The last piece of a welding robot carries the tool, up to 6 kg, and passes 39 N m of peak torque. Behind it is a gearbox's output disc, 47 mm in diameter, standing 4 mm out of its case, with eight M3 threads 7.5 mm deep on a 39 mm circle. From the disc's face, the tool face lies 16 mm forward, to ISO 9409-1-40-4-M6: four M6 threads on a 40 mm circle, a 6 mm pin hole on the same circle and a 25 mm centring recess. A fixed housing surrounds the joint with a 56.5 mm hole and ends 1 mm in front of the disc's face. A 4 mm gauge pin must enter the side, 12.5 mm forward and opposite the pin hole. Make 100 a year.

Centring at both ends decides the process: I turn it from C45, then drill it, and blacken it. Steel keeps the M6 threads sound through many tool changes.

At the back, a 47 mm recess laps 2 mm over the output disc and centres on it, leaving 2 mm to the gearbox's case. The body is 54 mm there, so it turns freely in the 56.5 mm hole. It steps down to 50 mm at the tool face.

The eight M3 screws sit in 6.5 mm counterbores, 5 mm deep, so the tool lies flat over them. At about 4 kN each, friction holds 0.15 × 8 × 4,000 × 0.0195 = 94 N m against 39. They share almost the same circle as the M6 threads and the pin. Set between these, they leave walls of about 1.5 mm, which is the tightest spot. A 16 mm bore lightens the middle.

CAD program (CadQuery, mm):

```python
"""Tool flange."""

import cadquery as cq

LEAD_IN = 0.5
ZERO_HOLE = (4, 5)  # diameter and depth; reamed for the gauge pin
CLEAR = {3: 3.4, 4: 4.5, 5: 5.5, 6: 6.6, 8: 9, 10: 11, 12: 13.5, 16: 18, 20: 22}

WRIST = 112
WAVE_20_OUTPUT = 47
WAVE_20_TAPS = 39
J6_FACE = 96
TOOL_TAPS, TOOL_PIN = 40, (0, 20)  # ISO 9409-1-40-4-M6

length = WRIST - J6_FACE
spigot = WAVE_20_OUTPUT / 2
c = LEAD_IN

# Half section (radius, z), with the outer corners broken
profile = [
    (27 - c, -2),
    (27, -2 + c),
    (27, length - 7 - c),
    (27 - c, length - 7),
    (25, length - 7),
    (25, length - c),
    (25 - c, length),
    (12.5 + c, length),
    (12.5, length - c),
    (12.5, length - 6),
    (8 + c, length - 6),
    (8, length - 6 - c),
    (8, c),
    (8 + c, 0),
    (spigot, 0),
    (spigot, -2 + c),
    (spigot + c, -2),
]

top = cq.Workplane("XY", origin=(0, 0, length))
flange_zero = cq.Workplane("XZ", origin=(0, -25, length - 3.5))

flange = (
    cq.Workplane("XZ")
    .polyline(profile)
    .close()
    .revolve(360, (0, 0, 0), (0, 1, 0))
    .copyWorkplane(top)
    .polarArray(TOOL_TAPS / 2, 45, 360, 4)
    .hole(6)
    .copyWorkplane(top)
    .pushPoints([TOOL_PIN])
    .hole(6)
    .copyWorkplane(top)
    .polarArray(WAVE_20_TAPS / 2, 22.5, 360, 8)
    .cboreHole(CLEAR[3], 6.5, 5)  # DIN 974-1
    .copyWorkplane(flange_zero)
    .pushPoints([(0, 0)])
    .hole(*ZERO_HOLE)
)

result = flange
```
